A dispensing needle, 2.4 mm in diameter, hangs from a long plastic mixer that is never quite straight, so something must bring it to the same place to within hundredths of a millimetre each time the mixer is changed. With the needle's axis and the lower end of the supporting plate as datum, that plate is 44 mm wide, its face lies 41 mm behind the axis, and it has M4 threads at ±14 mm, 6 and 24 mm up; the needle is bare from 19 mm above the datum to its tip 7 mm below. The operator pushes a new mixer in from the front and pulls the old one out the same way, without tools. Side forces are a few newtons, and 60 guides a year are needed.

A closed hole would need play and could not be loaded from the front. A corner with a spring against it has no play, so the guide is a fork with a square-cornered slot.

The slot is 2.6 mm wide and open to the front. An M4 ball plunger enters from the right, 1.5 mm ahead of the needle's axis. Its ball therefore pushes the needle both sideways and back, into the corner, and lets it snap out when pulled.

The side forces set the plunger's size. An M3 plunger's spring gives 1.5 to 3 N over its stroke, which, 1 mm ahead of the axis, would press the seated needle with about 1.8 N sideways and only 1.1 N back; a few newtons toward the right or the front would lift the needle off the corner or snap it out. The M4 plunger is 9 mm long and has a 2.5 mm ball. With its nose set just clear of the needle, the seated needle presses the ball in by about 0.2 mm, and there the spring must give at least 5 N. The ball's centre then lies 1.5 mm ahead of the needle's and 1.94 mm beside it, so the push back is 5 x 1.5 / 1.94 = 3.9 N. The fork's height leaves 1.25 mm of wall above and below the thread. The plunger's end stands about 2 mm out of the fork's side, where nothing is in its way.

I mill it in one piece from aluminium, since a joint between fork and foot could shift. The foot is a plate 44 x 30 x 6 mm with four M4 holes. The fork is 16 mm wide and 6.5 mm high, and grips the needle 6.5 to 13 mm above the datum, on its bare length and close to the tip. Across the slot it bends only about a thousandth of a millimetre under 10 N.

The part in build123d (millimetres):

```python
"""Mixer guide. A sprung ball presses the needle into the fork's corner; a spent mixer snaps out to the front. Origin under the needle's axis."""

import math
from build123d import *

CLEAR = {3: 3.4, 4: 4.5, 5: 5.5, 6: 6.6, 8: 9}
PUMP = 46
PUMP_PLATE_T = 18
HEAD_FACE = PUMP / 2 + PUMP_PLATE_T
TONGUE_W = 44
TONGUE_LOW = -274
GUIDE_H, GUIDE_T, GUIDE_SCREWS = 30, 6, ((-14, 14), (-268, -250))
FORK_W, FORK_Z, FORK_TIP, FORK_GAP, NEEDLE_D = 16, (6.5, 13), 5, 2.6, 2.4
PLUNGER_AT = (-1.5, sum(FORK_Z) / 2)  # M4 ball plunger, at least 5 N on the seated needle
HIGH = (Align.CENTER, Align.CENTER, Align.MAX)
ORIGIN = [(0, 0)]
SIDES = {  # outward normal and local x of each side; on upright sides local y points up
    "+X": ((1, 0, 0), (0, 1, 0)), "-X": ((-1, 0, 0), (0, -1, 0)), "+Y": ((0, 1, 0), (-1, 0, 0)),
    "-Y": ((0, -1, 0), (1, 0, 0)), "+Z": ((0, 0, 1), (1, 0, 0)), "-Z": ((0, 0, -1), (1, 0, 0)),
}


def on(side, level, points=ORIGIN):
    """Places on a face that looks toward side; points give the two other coordinates, in the order x, y, z."""
    k, (normal, across) = "XYZ".index(side[1]), SIDES[side]
    return [Location(Plane((*p[:k], level, *p[k:]), across, normal)) for p in points]


def pair(pitch, about=0):
    return about - pitch / 2, about + pitch / 2


def grid(us, vs):
    return [(u, v) for u in us for v in vs]


def shifted(points, du, dv=0):
    return [(u + du, v + dv) for u, v in points]


def block(xs, ys, zs, mode=Mode.ADD):
    with Locations((sum(xs) / 2, sum(ys) / 2, sum(zs) / 2)):
        Box(*(abs(b - a) for a, b in (xs, ys, zs)), mode=mode)


def drill(places, diameter, depth, point=False):
    with Locations(*places):
        Cylinder(diameter / 2, depth, align=HIGH, mode=Mode.SUBTRACT)
    if point:
        with Locations(*[place * Pos(0, 0, -depth) for place in places]):
            Cone(0, diameter / 2, diameter / 2 / math.tan(math.radians(70)), align=HIGH, mode=Mode.SUBTRACT)


with BuildPart() as guide:
    block(pair(TONGUE_W), (HEAD_FACE - GUIDE_T, HEAD_FACE), (0, GUIDE_H))
    fillet(guide.edges().filter_by(Axis.Y), 6)
    block(pair(FORK_W), (-FORK_TIP, HEAD_FACE - GUIDE_T), FORK_Z)
    block((-NEEDLE_D / 2, FORK_GAP - NEEDLE_D / 2), (-FORK_TIP, NEEDLE_D / 2), FORK_Z, Mode.SUBTRACT)
    drill(on("+X", FORK_W / 2, [PLUNGER_AT]), 4, FORK_W / 2)
    drill(on("+Y", HEAD_FACE, shifted(grid(*GUIDE_SCREWS), 0, -TONGUE_LOW)), CLEAR[4], GUIDE_T)

result = guide.part
```
